A gloved hand turns this ring to pull a separate port insert down onto a bottle's rim, while the insert and its tubes stand still. Taking the rim as zero, the neck's 38-430 thread (37.4 mm, pitch 4.23 mm) runs from 1 to 12 mm below, and a 43 mm neck ring starts 26.5 mm below. The insert's 34.6 mm flange has its top 3 mm above the rim. Under it lies a 1.5 mm gasket, squeezed by 0.3 mm when the flange's stop lip lands on the rim. From the flange rises a 24.8 mm hub with four springy lugs that reach 26 mm diameter, their undersides 3.2 mm above the flange. Tightening torque is up to 3 N·m, and unscrewing must lift the insert. The ring is wiped with ethanol and irradiated at 40 kGy. The yearly need is 20,000.

I mould the ring in medical PP, which stands the ethanol. The grade must be a radiation-stabilised one, since ordinary PP turns brittle at 40 kGy. The ring's 3 mm ceiling bears on the flange, and the hole's lower edge is rounded so that the lugs ride through. The 25.2 mm hole turns freely round the hub with 0.2 mm of play all round, and the lugs overlap its edge by 0.4 mm, so the ring lifts the insert when it is unscrewed.

The ring is 28 mm high. Its skirt ends 22 mm below the rim, 4.5 mm short of the neck ring, so all the thread's pull goes into the gasket and the stop lip. The lower bore opens to 38.1 mm to lead the neck in.

At 3 N·m the fingers must pass about 3,000/21.9 = 137 N round the 43.8 mm outside. Thirty-two grooves give them hold. They run along the mould's pull and need no slides. A plain band 9 mm high closes the bottom.

CAD program (build123d, mm):

```python
"""Cap ring. z = 0 is its lower end, and the bottle's rim is at z = 22; the names in capitals that end in _Z count from the bottle's foot."""

import math
from build123d import *

DRAFT, PLAY = 0.6, 0.2
RIM_Z = 103
THREAD_D = 37.4
THREAD_Z = 91
CAP_D, CAP_H, BAND_H, BAND_STEP = 43.8, 28, 9, 0.25
GROOVES, GROOVE_W, GROOVE_DEPTH = 32, 1.6, 0.6
CAP_TOP, CAP_BORE = 3, 38.1
HUB_D = 24.8
FLANGE_T = 1.8
GASKET_T = 1.5
SQUEEZE = 0.3
FLANGE_Z = RIM_Z + GASKET_T - SQUEEZE
CEILING_Z = FLANGE_Z + FLANGE_T
CAP_Z = CEILING_Z + CAP_TOP - CAP_H
SLOPE = math.tan(math.radians(DRAFT))


def revolved(*points):
    """An outline of (radius, z) or (radius, z, corner radius), revolved about Z."""
    with BuildPart() as part:
        with BuildSketch(Plane.XZ) as outline:
            Polygon(*[p[:2] for p in points], align=None)
            for r, z, corner in (p for p in points if len(p) == 3):
                fillet(outline.vertices().sort_by_distance((r, z))[0], corner)
        revolve()
    return part.part


band, ceiling, thread_z = CAP_D / 2 - BAND_H * SLOPE, CAP_H - CAP_TOP, THREAD_Z - CAP_Z
grip, hole = band - BAND_STEP, HUB_D / 2 + PLAY
with BuildPart() as groove:
    with BuildSketch(Plane.XY.offset(BAND_H)):
        Polygon((grip - GROOVE_DEPTH, -GROOVE_W / 4), (grip + GROOVE_DEPTH, -GROOVE_W * 0.75),
                (grip + GROOVE_DEPTH, GROOVE_W * 0.75), (grip - GROOVE_DEPTH, GROOVE_W / 4), align=None)
    extrude(amount=CAP_H, dir=(-2 * SLOPE, 0, 1))
with BuildPart() as ring:
    add(revolved((CAP_BORE / 2, 0), (CAP_D / 2, 0), (band, BAND_H), (grip, BAND_H), (grip - (CAP_H - BAND_H) * SLOPE, CAP_H, 0.5),
                 (hole, CAP_H), (hole, ceiling, 0.6), (THREAD_D / 2, ceiling, 0.8), (THREAD_D / 2, thread_z),
                 (CAP_BORE / 2 - thread_z * SLOPE, thread_z - 0.3)))
    with PolarLocations(0, GROOVES, 180 / GROOVES):
        add(groove.part, mode=Mode.SUBTRACT)

result = ring.part
```
